In a slide stainer, racks are rinsed in running water. Design the rinse bath, 450 a year. It stands on a 3 mm shelf, whose top is the height datum, over a 9.8 mm hole at its centre. Straight below is a water block: first an O-ring of 7.65 x 1.78 mm in a seat 10.8 mm wide and 2.4 mm deep, then an 8.2 mm bore that ends 20 mm below the block's top. Up to 1 l/min comes from there, and the bath must lift out without tools.

At 73 to 75 mm it passes a deck window of 51.5 x 119 mm. Beyond each end the window goes on, 24 mm wide, and spent water has to fall through there. A rack 32 x 105 mm hangs inside on 2.3 mm thick ears that rest 97 mm up at both ends; its slides reach from 10 to 86 mm. The rim is to stand at 105 mm.

Water should enter under the slides and leave at both ends, so the inlet is in the floor and the outlets are the notches that carry the rack's ears. I mould it in polypropylene: 2.5 mm walls, 1° of draft, 51 x 118 mm at the rim.

The inlet is a spigot, 8 mm at its root and 12 mm long. It plugs through the shelf into the O-ring and squeezes it by about a fifth: (10.8 - 7.9)/2 leaves 1.45 mm for a 1.78 mm ring. Pulling the bath up undoes it. The tip is chamfered so that it does not cut the ring, and a 0.8 mm fillet strengthens the root. The bore widens from 4 to 4.6 mm upwards, so its core pin draws.

Each notch is 8 mm deep and 9 mm wide at its floor. With 1 l/min shared between two, I estimate that the water stands about 6 mm deep in them, to be tested. The slides stay covered.

The part in CadQuery (millimetres):

```python
"""Wash vessel."""

import cadquery as cq

VESSEL_W, VESSEL_L, VESSEL_H, VESSEL_WALL, VESSEL_DRAFT = 51, 118, 105, 2.5, 1
VESSEL_CORNER, VESSEL_HEEL = 6, 3.5
NOTCH_TOP = 16
NOTCH_FLOOR = 9
NOTCH_DEPTH = 8
SPIGOT_D = 8
SPIGOT_L = 12


def vessel_body(inset):
    """The vessel's drafted outside, or what lies by inset within it."""
    rim = (
        cq.Sketch()
        .rect(VESSEL_W - 2 * inset, VESSEL_L - 2 * inset)
        .vertices()
        .fillet(VESSEL_CORNER - inset)
        .reset()
    )
    return (
        cq.Workplane(cq.Plane((0, 0, VESSEL_H), (1, 0, 0), (0, 0, -1)))
        .placeSketch(rim)
        .extrude(VESSEL_H - inset, taper=VESSEL_DRAFT)
        .faces("<Z")
        .edges()
        .fillet(VESSEL_HEEL - inset)
    )


def notch(top):
    return (
        cq.Workplane("XZ")
        .polyline([
            (-NOTCH_TOP / 2, top),
            (-NOTCH_FLOOR / 2, top - NOTCH_DEPTH),
            (NOTCH_FLOOR / 2, top - NOTCH_DEPTH),
            (NOTCH_TOP / 2, top),
        ])
        .close()
        .extrude(VESSEL_L, both=True)
        .edges("|Y")
        .edges("<Z")
        .fillet(2)
    )


def bath():  # holds 460 ml up to the notches
    return vessel_body(0).cut(vessel_body(VESSEL_WALL)).cut(notch(VESSEL_H))


def spigot_bore():
    return cq.Workplane(obj=cq.Solid.makeCone(2, 2.3, SPIGOT_L + VESSEL_WALL, cq.Vector(0, 0, -SPIGOT_L)))


def spigot():
    return cq.Workplane(obj=cq.Solid.makeCone(SPIGOT_D / 2 - 0.12, SPIGOT_D / 2, SPIGOT_L, cq.Vector(0, 0, -SPIGOT_L)))


vessel = bath().union(spigot())  # water rises through the floor and leaves over the notches
vessel = vessel.edges("%CIRCLE").filter(lambda e: abs(e.radius() - SPIGOT_D / 2) < 0.01).fillet(0.8)
vessel = vessel.faces("<Z").edges().chamfer(0.8)  # leads it into the O-ring

result = vessel.cut(spigot_bore())
```
